Plastic runners are plucked from a mould by a small pair of scissor jaws. Both jaws should be the same piece, one turned round to face the other.

Heights are from the pivot:
- Pivot: a fixed, hardened 5 mm pin.
- Drive: a hardened 4 mm pin on the centre line, shared by both jaws. It is 25 mm above the pivot with the jaws shut and 15 mm above with them open. An air cylinder pulls it up with 158 N.
- The jaws sit side by side in a slot 12.3 mm wide. Above the drive pin there are 17 mm of free height.
- The tips lie 48 mm below the pivot. They must open at least 18 mm and close with at least 80 N.
- The runner weighs 0.5 kg, may be thin, and must not slip down when the arm rises fast.

600 a year, each closing every 8 s or so for years.

Pins rub in this jaw millions of times, so it is C45, milled, hardened through to 48 HRC and nickel plated.

The tail and eye are 6 mm thick, so two fit side by side. Below the pivot the tip widens to the full 12 mm, so that the gripping faces meet squarely.

The drive slot leans 18 degrees, which swings each jaw 13 degrees and opens the tips about 22 mm. Each jaw takes 79 N of the pull. The slope makes that 244 N sideways, 25 mm from the pivot, or about 127 N at the tip without friction, and about 94 N with a coefficient of 0.1.

Nine grooves, 0.3 mm deep at 2.5 mm pitch, run across the face and keep a runner from slipping down. The eye is 5.1 mm for the 5 mm pin, because quenching moves it a little. At the eye the jaw bends with 6.1 N m on about 250 mm³, or 25 MPa.

CAD program (FreeCAD, mm):

```python
"""Gripper jaw. One half of the scissors, about its pivot: a toothed tip below, and a tail with the wedging slot above."""

import math
import FreeCAD as App
import Part
from FreeCAD import Vector


def both(size, centre=0):
    return centre - size, centre + size


def grid(us, vs):
    return [(u, v) for u in us for v in vs]


def row(count, pitch, centre=0):
    return [centre + (k - (count - 1) / 2) * pitch for k in range(count)]


JAW_T, JAW_REACH, JAW_PIN_D, CAM_PIN_D, CAM_HIGH, GRIP_STROKE, JAW_SWING = 6, 48, 5, 4, 25, 10, 13
JAW_EYE = JAW_PIN_D + 0.1  # leaves room for what quenching moves
CAM_LOW = (-(CAM_HIGH - GRIP_STROKE) * math.sin(math.radians(-JAW_SWING)), (CAM_HIGH - GRIP_STROKE) * math.cos(math.radians(JAW_SWING)))


def outline(corners, level):
    """A face across Y from corners (x, z) or (x, z, radius)."""
    points = [Vector(corner[0], level, corner[1]) for corner in corners]
    starts, ends, arcs = [], [], []
    for k, point in enumerate(points):
        radius = corners[k][2] if len(corners[k]) > 2 else 0
        if not radius:
            starts.append(point)
            ends.append(point)
            arcs.append(None)
            continue
        back = (points[k - 1] - point).normalize()
        ahead = (points[(k + 1) % len(points)] - point).normalize()
        half = back.getAngle(ahead) / 2
        start = point + back * (radius / math.tan(half))
        end = point + ahead * (radius / math.tan(half))
        middle = point + (back + ahead).normalize() * (radius / math.sin(half) - radius)
        starts.append(start)
        ends.append(end)
        arcs.append(Part.Arc(start, middle, end).toShape())
    edges = []
    for k in range(len(points)):
        edges.append(Part.LineSegment(ends[k - 1], starts[k]).toShape())
        if arcs[k]:
            edges.append(arcs[k])
    return Part.Face(Part.Wire(edges))


def prism(corners, limits):
    """An outline, extruded along Y between two limits."""
    return outline(corners, limits[0]).extrude(Vector(0, limits[1] - limits[0], 0))


def holes(shape, points, d, limits):
    return shape.cut([Part.makeCylinder(d / 2, limits[1] - limits[0], Vector(x, limits[0], z), Vector(0, 1, 0)) for x, z in points])


def lead_in(shape, points, d, face, depth):
    """A 45 degree chamfer at the mouth of bores."""
    return shape.cut([Part.makeCone(d / 2 + abs(depth), d / 2, abs(depth), Vector(x, face, z), Vector(0, depth, 0)) for x, z in points])


def reamed(shape, points, d, limits):
    """Through holes H7, with a lead-in at each end."""
    shape = holes(shape, points, d, limits)
    shape = lead_in(shape, points, d, min(limits), 0.3)
    return lead_in(shape, points, d, max(limits), -0.3)


def slot(shape, centre, length, width, limits, angle=0):
    along = Vector(math.cos(angle), 0, math.sin(angle))
    side = Vector(-math.sin(angle), 0, math.cos(angle)) * (width / 2)
    half = along * ((length - width) / 2)
    middle = Vector(centre.x, limits[0], centre.z)
    a, b = middle - half - side, middle + half - side
    c, d = middle + half + side, middle - half + side
    wire = Part.Wire([
        Part.LineSegment(a, b).toShape(),
        Part.Arc(b, middle + along * (length / 2), c).toShape(),
        Part.LineSegment(c, d).toShape(),
        Part.Arc(d, middle - along * (length / 2), a).toShape(),
    ])
    return shape.cut(Part.Face(wire).extrude(Vector(0, limits[1] - limits[0], 0)))


top, low = Vector(0, 0, CAM_HIGH), Vector(CAM_LOW[0], 0, CAM_LOW[1])
blade = (0.05, JAW_T + 0.05)
tip = [(0.1, -12), (0.1, -JAW_REACH), (12, -JAW_REACH, 4), (18, -30, 12), (18, -12)]

jaw = prism([*tip, (9, 0, 6), (10, 16, 6), (5, CAM_HIGH + 6, 4), (-7, CAM_HIGH + 6, 4), (-7, -4, 5), (0.1, -10, 2)], blade)
jaw = jaw.fuse(prism(tip, (-JAW_T, blade[0]))).removeSplitter()
jaw = holes(jaw, grid((-1.3,), row(9, 2.5, 13 - JAW_REACH)), 3.4, both(JAW_T + 1))  # fine teeth, 0.3 deep, which bite the thinnest sprue
jaw = reamed(jaw, [(0, 0)], JAW_EYE, blade)
jaw = slot(jaw, (top + low) * 0.5, (top - low).Length + CAM_PIN_D + 1, CAM_PIN_D + 0.2, blade, math.atan2(top.z - low.z, top.x - low.x))

result = jaw
Part.show(result)
```
